The plate is the floor of a heated well. It spreads heat from a pad below into two aluminium blocks, 152 x 95 mm together, at up to 150 °C. Load: 25 N. Datum: the well's middle, on the plate's top face, x right, y back.

- The well's frame stands on it at x ±52, y ±60, with an M3 screw at each. A gasket ring, 162.6 x 105.6 outside and 4.5 wide, runs between these screws and the well; its eyes round the frame's feet reach y ±68.5.
- Heater pad: 146 x 96, 200 W, clamped from below by six M3 screws at x 0 and ±50, y ±25.
- On top in front: a cut-out with M3 screws at x ±12, y -64; a thermal fuse, M3, at 33, -60; an earth tag, M4, at -38, -61.
- The sensor screws in from the left edge at y 0: M4, 3.2 mm stem, 29 mm deep.
- Leads pass the front edge at x ±17.
- Behind, mains wires begin at y 75 within x ±25; insulation and air need 9 mm.

Spills must not get through. Make 2,400 a year.

Aluminium 6061 spreads heat well and takes threads. The blank is laser cut, then milled on both faces, because block and heater both depend on flat contact.

Thickness is 7.5 mm. The sensor's M4 thread lies at mid-height with 1.75 mm of metal above and below it, and its 3.3 mm bore runs 30 mm in, well over the heater. The six clamp holes are blind, 5.4 mm deep, so 2.1 mm stays closed above them. Every through hole lies outside the gasket's ring, so liquid in the well finds no way down.

The outline is 164 mm wide and runs from y -75 to 69. The front ledge carries the cut-outs on the same metal they protect. At the back the middle is cut away to y 55, since 69 plus 9 mm of insulation would meet the mains wires. Two notches in the front edge let the leads pass.

The part in FreeCAD (millimetres):

```python
"""Heating plate. The well's floor, with a ledge in front for the cut-outs; no hole comes through over the heater."""

import FreeCAD as App
import Part
from FreeCAD import Vector

COLUMNS = [(x, y) for x in (-52, 52) for y in (-60, 60)]
PLATE_W, PLATE_FRONT, PLATE_BACK, PLATE_SIDE, PLATE_T = 164, -75, 69, 110, 7.5
PLATE_BAY, LEAD_WAYS, LEAD_WAY_D = 60, (-17, 17), 10  # the plate is cut back at the mains wires and notched for the leads
BACKING_SCREWS = [(x, y) for x in (-50, 0, 50) for y in (-25, 25)]
BLIND_THREAD, BLIND_HOLE = 4.5, 5.4
CUT_OUT_AT, CUT_OUT_PITCH, FUSE_AT, EARTH_AT = (0, -64), 24, (33, -60), (-38, -61)
CUT_OUT_SCREWS = [(CUT_OUT_AT[0] + s * CUT_OUT_PITCH / 2, CUT_OUT_AT[1]) for s in (-1, 1)]
SENSOR_BORE, SENSOR_DEPTH, SENSOR_THREAD = 3.3, 30, 8
SENSOR = Vector(-PLATE_W / 2, 0, -PLATE_T / 2)


def round_corners(shape, radius):
    return shape.makeFillet(radius, [e for e in shape.Edges if e.BoundBox.ZLength > PLATE_T / 2])


def plate_outline():
    half, side, bay = PLATE_W / 2, PLATE_SIDE / 2, PLATE_BAY / 2
    right = [(half + side + PLATE_FRONT, PLATE_FRONT), (half, -side), (half, side), (half + side - PLATE_BACK, PLATE_BACK),
             (bay + PLATE_BACK - side, PLATE_BACK), (bay, side)]
    points = [Vector(x, y, -PLATE_T) for x, y in right + [(-x, y) for x, y in reversed(right)]]
    return Part.Face(Part.makePolygon(points + points[:1]))


def plate_blank():
    blank = round_corners(plate_outline().extrude(Vector(0, 0, PLATE_T)), 5)
    lead_ways = []
    for x in LEAD_WAYS:
        corner = Vector(x - LEAD_WAY_D / 2, PLATE_FRONT - LEAD_WAY_D / 2, -PLATE_T)
        lead_ways.append(round_corners(Part.makeBox(LEAD_WAY_D, LEAD_WAY_D, PLATE_T, corner), 3))
    return blank.cut(lead_ways)


holes = []
for x, y in COLUMNS + CUT_OUT_SCREWS + [FUSE_AT]:
    holes.append(Part.makeCylinder(1.5, PLATE_T, Vector(x, y, -PLATE_T)))  # M3
holes.append(Part.makeCylinder(2, PLATE_T, Vector(*EARTH_AT, -PLATE_T)))  # M4
for x, y in BACKING_SCREWS:
    holes.append(Part.makeCylinder(1.25, BLIND_HOLE, Vector(x, y, -PLATE_T)))
    holes.append(Part.makeCylinder(1.5, BLIND_THREAD, Vector(x, y, -PLATE_T)))  # M3
holes.append(Part.makeCylinder(SENSOR_BORE / 2, SENSOR_DEPTH, SENSOR, Vector(1, 0, 0)))
holes.append(Part.makeCylinder(2, SENSOR_THREAD, SENSOR, Vector(1, 0, 0)))  # M4

result = plate_blank().cut(holes)
Part.show(result)
```
